A hollow arm links the pan drive of a water monitor to its tilt drive and carries the water between them. Origin: pan axis at the lower joint; z up, x sideways.

- Lower joint faces down at the origin; upper joint faces +x at x −125, z 179.
- Each drive has an 86 pilot, 2 long, six M5 screws on a 75 circle, and a 59.7 nose that reaches 12 past the joint, with an O-ring for a 60.1 bore.
- The tilt drive's body, 116 across, fills x −125 to −47 round the upper axis. Its motor cover, 68 across, hangs upright at x −91, y 66, down past the lower joint.
- Flow 2,000 L/min; pressure 12 bar.
- Jet push 1,250 N, square to the tilt axis, through the point x 0, z 179.
- Fire water, heat, weather.
- 60 a year.

The waterway has to leave upward, swing out under the tilt drive and return sideways. That is a double bend that can't be bored, so I sand-cast it in A356 on one core. At 60 a year a simple pattern is enough, and there are no welds in the water.

The bore is 52. From the lower flange the neck turns 70° on a radius of 40, runs out under the tilt drive's body with about 2 mm to spare, and loops back on a radius of 46.

Outside it is an oval, 70 in the plane of the bends and only 63 across, because the motor cover's near side is at y 32. That leaves 0.5, less than a sand casting may vary, so each one is checked there and dressed if need be. The thinnest wall, 5.5, sees 1.2 × 26 / 5.5 = 6 MPa at 12 bar. The jet bends the foot with 1,250 × 0.179 = 224 N m, or 14 MPa.

Both 96 mm flanges are then faced, bored and tapped. A 30° lead-in guides each O-ring into its bore.

CAD program (build123d, mm):

```python
"""Gooseneck."""

from math import acos, asin, atan2, cos, degrees, radians, sin, sqrt, tan
from build123d import *

LEAD_IN = (0.8, 1.4)  # across and deep: 30 degrees, where an O-ring enters a milled bore
PAN_Z = 834
TILT_Z = 1013
TILT_X = -125
NECK_CIRCLE = 75
SEAL_BORE = 60.1
NECK_PILOT = 86
NECK_PILOT_L = 2
NECK_D = 70
NECK_ACROSS = 63
NECK_BORE = 52
NECK_FLANGE = 96
NECK_FLANGE_T = 8
NECK_BEND = 40
NECK_LOOP = 46
PITCH = {3: 0.5, 4: 0.7, 5: 0.8, 6: 1, 8: 1.25, 10: 1.5, 12: 1.75, 16: 2}
PX = (1, 0, 0)
PZ = (0, 0, 1)
NZ = (0, 0, -1)
CUT = Mode.SUBTRACT


def contour(corners):
    """A flat face through corners (x, y), or (x, y, radius) where one is rounded."""
    runs = []
    for k, corner in enumerate(corners):
        here = Vector(*corner[:2])
        if len(corner) == 2:
            runs.append([here])
            continue
        back, on = ((Vector(*corners[i % len(corners)][:2]) - here).normalized() for i in (k - 1, k + 1))
        half = acos(back.dot(on)) / 2
        leg, rise = corner[2] / tan(half), corner[2] / sin(half) - corner[2]
        runs.append([here + back * leg, here + (back + on).normalized() * rise, here + on * leg])
    edges = []
    for run, following in zip(runs, runs[1:] + runs[:1]):
        if len(run) == 3:
            edges.append(Edge.make_three_point_arc(*run))
        if (run[-1] - following[0]).length > 1e-6:
            edges.append(Edge.make_line(run[-1], following[0]))
    return Face(Wire(edges))


class Turned(BasePartObject):
    """A half section (radius, z), revolved about z."""

    def __init__(self, *corners, mode=Mode.ADD):
        super().__init__(Solid.revolve(Plane.XZ * contour(corners), 360, Axis.Z), mode=mode)


def tapped(m, depth, pitch=None):
    """A blind thread, with the tap drill's hole and point under it."""
    pitch = pitch or PITCH[m]
    core, floor = round(m - pitch + 0.001, 1) / 2, depth + 2 * pitch
    Turned((0, 0), (m / 2, 0), (m / 2, -depth), (core, -depth), (core, -floor), (0, -floor - core / tan(radians(59))), mode=CUT)


def facing(way, *points):
    """Places whose z points along way: a hole goes in against it, a screw's head stands on it."""
    return [Location(Plane(point, z_dir=way)) for point in points]


def circle_of(diameter, count, start=0):
    return [(diameter / 2 * cos(radians(start + 360 * k / count)), diameter / 2 * sin(radians(start + 360 * k / count))) for k in range(count)]


def level(spots, z, way=PZ):
    return facing(way, *[(x, y, z) for x, y in spots])


NECK_ENDS = [Plane((0, 0, 0), PX, NZ), Plane((TILT_X, 0, TILT_Z - PAN_Z), PZ, PX)]  # z points out of the flange


def neck_path():
    """In the xz plane: the pan swivel hangs under z = 0, the tilt swivel stands on the upper end."""
    t, rise = NECK_FLANGE_T, TILT_Z - PAN_Z
    low, high = Vector(-NECK_BEND, t), Vector(TILT_X - t, rise - NECK_LOOP)
    turn = degrees(atan2((high - low).Y, (high - low).X) + asin((NECK_BEND + NECK_LOOP) / (high - low).length)) - 90
    with BuildLine(Plane.XZ) as path:
        lead = Line((0, 0), (0, t))
        bend = JernArc(lead @ 1, lead % 1, NECK_BEND, turn)
        run = Line(bend @ 1, bend @ 1 + (bend % 1) * sqrt((high - low).length ** 2 - (NECK_BEND + NECK_LOOP) ** 2))
        loop = JernArc(run @ 1, run % 1, NECK_LOOP, -90 - turn)
        Line(loop @ 1, (TILT_X, rise))
    return path.line


def swept_round(path, start, d):
    with BuildPart() as rod:
        with BuildSketch(start):
            Circle(d / 2)
        sweep(path=path)
    return rod.part


def neck_outside():
    t, path = NECK_FLANGE_T, neck_path()
    with BuildPart() as neck:
        with BuildSketch(NECK_ENDS[0]):
            Ellipse(NECK_D / 2, NECK_ACROSS / 2)
        sweep(path=path)
        with Locations([end.location * Rot(180, 0, 0) for end in NECK_ENDS]):
            Turned((0, 0), (NECK_FLANGE / 2, 0), (NECK_FLANGE / 2, t + 3, 5), (NECK_D / 2 - 9, t + 19), (0, t + 19))
        fillet(neck.edges().filter_by(GeomType.BSPLINE), 4)
        add(swept_round(path, NECK_ENDS[0].shift_origin((1 - NECK_D / 2, 0, 0)), 8))  # the bead along the parting
    return neck.part


with BuildPart() as neck:
    add(neck_outside())
    add(swept_round(neck_path(), NECK_ENDS[0], NECK_BORE), mode=CUT)
    with Locations([end.location for end in NECK_ENDS]):
        bore, (across, deep), floor = SEAL_BORE / 2, LEAD_IN, -NECK_PILOT_L
        Turned((0, 0), (NECK_PILOT / 2, 0), (NECK_PILOT / 2, floor), (bore + across, floor), (bore, floor - deep), (bore, -12.5), (0, -12.5), mode=CUT)
        with Locations(level(circle_of(NECK_CIRCLE, 6, 30), floor)):
            tapped(5, 10)

result = neck.part
```
